Two heavy low-voltage leads and one earth lead cross above a transformer's core, and a pair of supports 210 mm apart must hold them there, in oil at up to 85 °C. Each support spans two M12 hangers 204 mm apart and rests on 30 mm square spacers, whose tops are 5 mm above the core; from the middle between the hangers, the 50 mm² leads pass level at 48 and 66 mm and need 12 mm holes, and the 16 mm² earth lead passes one of the two supports at 24.5 mm, all on the same side and 12.5 mm above the spacers. In a short circuit each heavy lead carries 3 kA, and 1,000 supports are needed a year.

A straight bar does this job, so it is sawn from a strip of laminated pressboard and drilled. The board insulates, and it can lie close over the core without bridging it to the leads.

The bar is 244 mm long, 30 mm wide and 25 mm high. Its width matches the spacers and leaves about 8 mm beside each 13.5 mm hanger hole. The leads' holes run through at mid-height, with 6.5 mm of board above and below the 12 mm ones and 6 mm between them.

That is ample for a short circuit: two leads 18 mm apart with 3 kA act on each other with 2 x 10⁻⁷ x 3,000² / 0.018 = 100 N/m, or about 21 N over the 210 mm between supports. The first peak is several times higher, but still small for this section.

The earth lead's hole is 7.5 mm. Closed holes need no caps or screws that could work loose in the oil.

The part in OpenSCAD (millimetres):

```openscad
// Lead cleat.

$fn = 96;

CLEAR_M12 = 13.5;
EARTH_LUG = [2, 38, 9, 13, 22];
CABLE_BORE = 12;
ROD_Y = 102;
CLEAT = [30, 244, 25];
CLEAT_HOLES_Y = [-66, -48];
EARTH_STRAP = [30, 40, 2];
EARTH_HOLE = 7.5;
EARTH_HOLE_Y = -(EARTH_STRAP[1] + EARTH_LUG[2]) / 2;
BOTH = [-1, 1];
eps = 0.1;

module plate(size, holes = [], hole_d = 0) {
    linear_extrude(size[2])
        difference() {
            square([size[0], size[1]], center = true);
            for (p = holes)
                translate(p) circle(d = hole_d);
        }
}

// A hole across the cleat, at half its height.
module cross_hole(y, d) {
    translate([0, y, CLEAT[2] / 2])
        rotate([0, 90, 0])
            cylinder(d = d, h = CLEAT[0] + 2 * eps, center = true);
}

difference() {
    plate(CLEAT, [for (s = BOTH) [0, s * ROD_Y]], CLEAR_M12);
    for (y = CLEAT_HOLES_Y)
        cross_hole(y, CABLE_BORE);
    cross_hole(EARTH_HOLE_Y, EARTH_HOLE);
}
```
